A hand-held pipette measures its dose by counting turns of a small motor, and this part, on the motor's 1 mm rear shaft, must give 8 counts a turn with direction and offer the brake a surface to rub on. The shaft stands 4.8 mm out of the motor's boss, spins at up to about 24,000 rpm and can float 0.5 mm each way along its axis. Measured from the shaft's end, two fixed light gates are centred at 0.4 mm, with beams 45° apart and 5 mm from the axis; their slots are 2 mm wide, end 5.8 mm from the axis, and have arms reaching in to 3.9 mm. A sprung rubber pad, 2 mm across, presses inward at 2.5 mm from the shaft's end and should rest 3 mm from the axis. It runs dry, and 5,000 are needed a year.

Eight counts from two gates means four edges a turn at each, so I use two vanes of 90° with equal gaps; beams 45° apart then also give the direction. I mould it in black acetal, which takes a press fit on the shaft and needs no second piece for the brake.

The vanes are 11 mm across, 0.3 mm short of the slots' ends. At 0.8 mm thick they have 0.6 mm on each side, more than the 0.5 mm float. Behind them a 6 mm drum, 3.4 mm long, meets the pad and still carries its full width at both ends of the float. The drum also passes 0.9 mm inside the gates' arms.

A solid drum would be a thick lump beside thin vanes. A ring-shaped groove from the motor's end leaves a drum wall and a hub of about 0.9 mm each. The bore is 0.95 mm, pressed over 4.2 mm of shaft, which leaves 0.6 mm to the motor's boss.

The model, in OpenSCAD:

```openscad
// Encoder wheel. On the motor's rear shaft: vanes for the two light gates, and the drum that the brake's shoe rubs on
// The shaft lies along X, with the motor toward -X. x = 0 is the middle of the vanes' thickness, 0.4 inside the shaft's end

$fn = 96;

ROTOR_D = 1;
WHEEL_D = 11;
WHEEL_T = 0.8;
VANES = 2;
DRUM_D = 6;
DRUM_L = 3.4;

end = -WHEEL_T / 2 - DRUM_L;

// A round piece about X, from the corners [x, diameter] of its section.
module turned(rows) {
    rotate([90, 0, 90])
        rotate_extrude()
            polygon([for (row = rows) [row[1] / 2, row[0]]]);
}

module rod(d, x0, x1) {
    turned([[x0, 0], [x0, d], [x1, d], [x1, 0]]);
}

// A sector of the wheel, rooted inside the drum.
module vane() {
    root = DRUM_D / 4;
    rotate([90, 0, 90])
        rotate_extrude(angle = 180 / VANES)
            translate([root, -WHEEL_T / 2])
                square([WHEEL_D / 2 - root, WHEEL_T]);
}

difference() {
    union() {
        for (k = [0 : VANES - 1])
            rotate([360 / VANES * (k - 0.25), 0, 0])
                vane();
        turned([
            [WHEEL_T / 2, 0], [WHEEL_T / 2, DRUM_D + 0.05],
            [end, DRUM_D - 0.03], [end, 4.3],
            [-0.6, 4.2], [-0.6, 2.9],
            [end, 2.8], [end, 0]
        ]);
    }
    rod(ROTOR_D - 0.05, -5, 1);
}
```
